Foot of a three-axis test table; 12 a year. Heights are from the floor, diameters about the vertical axis.
- Holds a bearing pair, 150 outside and 58 long, lower face at 189, abutment bore 138. A cap sits on it at 240, with eight M6 screws from below on a 174 circle.
- A motor housing hangs below: spigot 262, face at 185, eight M6 on 246.
- A connector block lies on a 320 drum, centred at 124: four M4 at 136 × 40, three 24 mm cable holes at 47 spacing.
- A ring cover, bore 312, sits from 228 up: six radial M4 at 236, four M8 lashing eyes at 244.
- A bottom cover takes six M4 on 322, at 70. Three M10 levelling feet.
- An M6 earth bolt with a washer sits on top of the flange, on bare iron.
- Carries 140 kg and 50 N m about the axis. The 140 kg machine stands unbolted and must resist 44 N m of tipping.
- Dry laboratory.

The machine is not bolted down, so weight near the floor is useful. Grey iron gives it, about 30 kg, and casts easily into a drum with a web. Sand casting suits 12 a year.

The feet go on a 360 circle in a flange 400 across and 22 thick, which gives M10 a long thread. The tipping edge is then 90 from the axis, and 140 kg resists with 124 N m against the 44 asked.

A web 12 thick over the motor joins the drum to the bearing boss. The boss is 192 across at its top, so the cap screws pass through its wall outside the 150 bore. The drum's wall runs from 8.6 above the flange to 11 under the web, and the pockets taper so that the pattern draws. The bearing seat and its shoulder are ground in one holding, which keeps the axis square. The rest is turned and drilled, then painted except where parts seat and under the earth bolt's washer.

The part in build123d (millimetres):

```python
"""Base."""

import math
from typing import NamedTuple
from build123d import *

EDGE = 0.5  # lead-in and edge break
COVER_PLAY = 0.2
PITCH_OF = {3: 0.5, 4: 0.7, 5: 0.8, 6: 1, 8: 1.25, 10: 1.5, 12: 1.5, 16: 1.5, 20: 1.5}  # coarse to M10, fine from M12
CLEARANCE = {3: 3.4, 4: 4.5, 5: 5.5, 6: 6.6, 8: 9, 10: 11}  # ISO 273
FLANGE_D, FLANGE_BOTTOM, FLANGE_TOP = 400, 70, 92
DRUM_D, DRUM_TOP = 320, 228
RING_TOP = 260
RING_WALL = 4
RIM_TOP = RING_TOP - RING_WALL
RING_SCREW_Z, RING_SCREWS = 236, 6
LASH_Z = 244
LASH_ANGLES = (-15, 75, 165, 255)
DRUM_BORE, RIM_BORE, POCKET_DRAFT = 304, 290, 3
WEB_BOTTOM, WEB_TOP, REGISTER = 185, 197, 3
SEAT_BOSS_D, SEAT_BOSS_TOP = 192, 240
CONE_PCD = 174
CONE_SCREWS = 8
FLOOR_PCD = 322
FLOOR_SCREWS = 6
FOOT_PCD, FOOT_ANGLES = 360, (60, 180, 300)
EARTH_ANGLE = 220
BLOCK_FACE = 171
BLOCK_W = 146
BLOCK_Z = 124
BLOCK_SCREWS = (136, 40)
SOCKET_STEP = 47
SOCKET_HOLE = 24


class Motor(NamedTuple):
    """A frameless torque motor with the hub, nut, encoder ring, slip ring and end plate of its size."""
    od: float
    gap_d: float
    bore: float
    ends: float  # height of the end windings
    slots: int
    poles: int
    seat: float  # hub on shaft
    shaft_bore: float
    thread: tuple  # lock nut: diameter, pitch
    nut: tuple  # outside, width, room for its socket
    ring: float  # encoder ring, outside
    slip: tuple  # slip ring: body, length, flange, screw circle
    plate: tuple  # end plate: outside, screw circle, screws, their size
    plug: tuple  # on the slip ring's far end: diameter, length
    joiner: tuple  # harness connector on the end plate: width, y


class Drive(NamedTuple):
    """One joint's stack; z runs from the first bearing's face, away from the load."""
    motor: Motor
    bearing: tuple  # bore, outside, width, ball, balls
    spacer: float
    abut: tuple  # shoulders of the inner and the outer ring
    stack_z: float

    bearings_end = property(lambda d: 2 * d.bearing[2] + d.spacer)
    plate_z = property(lambda d: d.stack_z + STACK + d.motor.ends + WINDING_GAP)
    deck_z = property(lambda d: d.plate_z + PLATE_T)
    ring_z = property(lambda d: d.deck_z + 2)
    end_z = property(lambda d: d.ring_z + 2)
    nut_z = property(lambda d: d.ring_z - 22)
    seat_end = property(lambda d: d.nut_z - 6)
    thread_end = property(lambda d: d.nut_z + d.motor.nut[1] + 2)
    key_z = property(lambda d: (d.bearings_end + d.seat_end) / 2)


STACK = 30
WINDING_GAP = 1.5
PLATE_T = 5
LARGE = Motor(230, 184, 160, 9.5, 48, 44, 90, 60, (80, 2), (105, 15, 122), 150, (45, 100, 76, 68), (262, 246, 8, 6), (34, 45), (64, -70))
AZIMUTH = Drive(LARGE, (100, 150, 24, 15, 20), 10, (112, 138), 75)  # 7020 pair
AZIMUTH_ZERO = 247
HOUSING_TURN = 30
FLIP = Rot(180, 0, 0)
ON_AZIMUTH = Plane((0, 0, AZIMUTH_ZERO), x_dir=(0, -1, 0), z_dir=(0, 0, -1)).location
ON_BLOCK = Plane((BLOCK_FACE, 0, BLOCK_Z), x_dir=(0, 1, 0), z_dir=(1, 0, 0)).location


def section(corners):
    """Half section of a round piece from its (diameter, z) corners; a third size chamfers that corner, or rounds it if negative."""
    with BuildSketch() as half:
        Polygon(*[(c[0] / 2, c[1]) for c in corners], align=None)
        for d, z, size in (c for c in corners if len(c) == 3):
            corner = half.vertices().sort_by_distance((d / 2, z, 0))[0]
            chamfer(corner, size) if size > 0 else fillet(corner, -size)
    return Plane.XZ * half.sketch


def circle(pcd, n, z, start=0, down=False):
    """n places on a circle; each one's z points out of the face."""
    return [Rot(0, 0, start + 360 * k / n) * Pos(pcd / 2, 0, z) * Rot(180 * down, 0, 0) for k in range(n)]


def radial(d, z, angles):
    return [Rot(0, 0, a) * Pos(d / 2, 0, z) * Rot(0, 90, 0) for a in angles]


def evenly(n, start=0):
    return [start + 360 * k / n for k in range(n)]


def grid(w, h, z=0):
    return [Pos(x * w / 2, y * h / 2, z) for x in (-1, 1) for y in (-1, 1)]


def within(frames, places):
    return [frame * place for frame in frames for place in places]


def raised(places, by):
    return [place * Pos(0, 0, by) for place in places]


class Holes(NamedTuple):
    """kind: drill, tap, ream, sink (a flat counterbore) or cone (a countersink)."""
    name: str
    kind: str
    places: list
    d: float
    depth: float
    through: bool = False

    core = property(lambda h: round(h.d - PITCH_OF[h.d], 1) if h.kind == "tap" else h.d)
    drilled = property(lambda h: h.depth + (3 * PITCH_OF[h.d] if h.kind == "tap" and not h.through else 0))


def clear(name, places, m, depth):
    return Holes(name, "drill", places, CLEARANCE[m], depth, True)


def drill(patterns):
    """Cuts these hole patterns from the part being built."""
    for h in patterns:
        if h.kind == "cone":
            corners = [(0, 0), (h.d, 0), (0, -h.d / 2)]
        elif h.through or h.kind == "sink":
            corners = [(0, 0), (h.d, 0), (h.d, -h.depth), (0, -h.depth)]
        else:
            below = [(h.core, -h.depth), (h.core, -h.drilled)] if h.kind == "tap" else []
            corners = [(0, 0), (h.d, 0), (h.d, -h.depth), *below, (0, -h.drilled - 0.3 * h.core)]
        with BuildPart() as cutter:
            revolve(section(corners), Axis.Z)
        with Locations(*h.places):
            add(cutter.part, mode=Mode.SUBTRACT)


def plate_screws(drive, z):
    _, pcd, n, _ = drive.motor.plate
    return circle(pcd, n, z, 180 / n)


def housing_screws(drive, z):
    return [Rot(0, 0, -HOUSING_TURN) * place for place in plate_screws(drive, z)]


def floor_screws(z):
    return circle(FLOOR_PCD, FLOOR_SCREWS, z, 180 / FLOOR_SCREWS, down=True)


RIM_D = DRUM_D - 2 * RING_WALL
SOCKETS = [ON_BLOCK * Pos(k * SOCKET_STEP, 0) for k in (1, 0, -1)]  # power, feedback, user lines
BLOCK_BOLTS = within([ON_BLOCK], grid(*BLOCK_SCREWS))
BLOCK_DEPTH = BLOCK_FACE - math.sqrt((DRUM_D / 2) ** 2 - (BLOCK_W / 2) ** 2)
FEET = [Rot(0, 0, a) * Pos(FOOT_PCD / 2, 0) for a in FOOT_ANGLES]
EARTH = Rot(0, 0, EARTH_ANGLE) * Pos(FOOT_PCD / 2, 0, FLANGE_TOP)
BASE_CORNERS = [
    (DRUM_BORE, FLANGE_BOTTOM), (FLANGE_D, FLANGE_BOTTOM, 1), (FLANGE_D, FLANGE_TOP, 1), (DRUM_D, FLANGE_TOP, -1.5),
    (DRUM_D, DRUM_TOP, EDGE), (RIM_D - COVER_PLAY, DRUM_TOP), (RIM_D - COVER_PLAY, RIM_TOP, 1), (RIM_BORE, RIM_TOP),
    (RIM_BORE - POCKET_DRAFT, WEB_TOP, -6), (SEAT_BOSS_D + POCKET_DRAFT, WEB_TOP, -6), (SEAT_BOSS_D, SEAT_BOSS_TOP),
    (AZIMUTH.bearing[1], SEAT_BOSS_TOP, 1), (AZIMUTH.bearing[1], AZIMUTH_ZERO - AZIMUTH.bearings_end),
    (AZIMUTH.abut[1], AZIMUTH_ZERO - AZIMUTH.bearings_end, EDGE), (AZIMUTH.abut[1], WEB_BOTTOM, EDGE), (LARGE.plate[0], WEB_BOTTOM),
    (LARGE.plate[0], WEB_BOTTOM - REGISTER, 1), (DRUM_BORE - 2 * POCKET_DRAFT, WEB_BOTTOM - REGISTER, -6)]
CONE_BOLTS = circle(CONE_PCD, CONE_SCREWS, WEB_BOTTOM, down=True)
BASE_TOP_HOLES = [Holes("earth stud", "tap", [EARTH], 6, 13)]
BASE_BOTTOM_HOLES = [
    clear("bearing cap", CONE_BOLTS, 6, SEAT_BOSS_TOP - WEB_BOTTOM),
    Holes("feet", "tap", [foot * Pos(0, 0, FLANGE_BOTTOM) * FLIP for foot in FEET], 10, FLANGE_TOP - FLANGE_BOTTOM, True),
    Holes("bottom cover", "tap", floor_screws(FLANGE_BOTTOM), 4, 10),
    Holes("stator housing", "tap", within([ON_AZIMUTH], housing_screws(AZIMUTH, AZIMUTH_ZERO - WEB_BOTTOM)), 6, WEB_TOP - WEB_BOTTOM, True)]
BASE_SIDE_HOLES = [
    Holes("ring cover", "tap", radial(RIM_D, RING_SCREW_Z, evenly(RING_SCREWS)), 4, 14, True),
    Holes("lashing eyes", "tap", radial(RIM_D, LASH_Z, LASH_ANGLES), 8, 14, True),
    Holes("cable ways", "drill", raised(SOCKETS, DRUM_D / 2 - BLOCK_FACE), SOCKET_HOLE, 28, True),
    Holes("connector block", "tap", raised(BLOCK_BOLTS, 4 - BLOCK_DEPTH), 4, 21, True)]
corners = BASE_CORNERS
holes = BASE_TOP_HOLES + BASE_BOTTOM_HOLES + BASE_SIDE_HOLES

with BuildPart() as piece:
    revolve(section(corners), Axis.Z)
    drill(holes)

result = piece.part
```
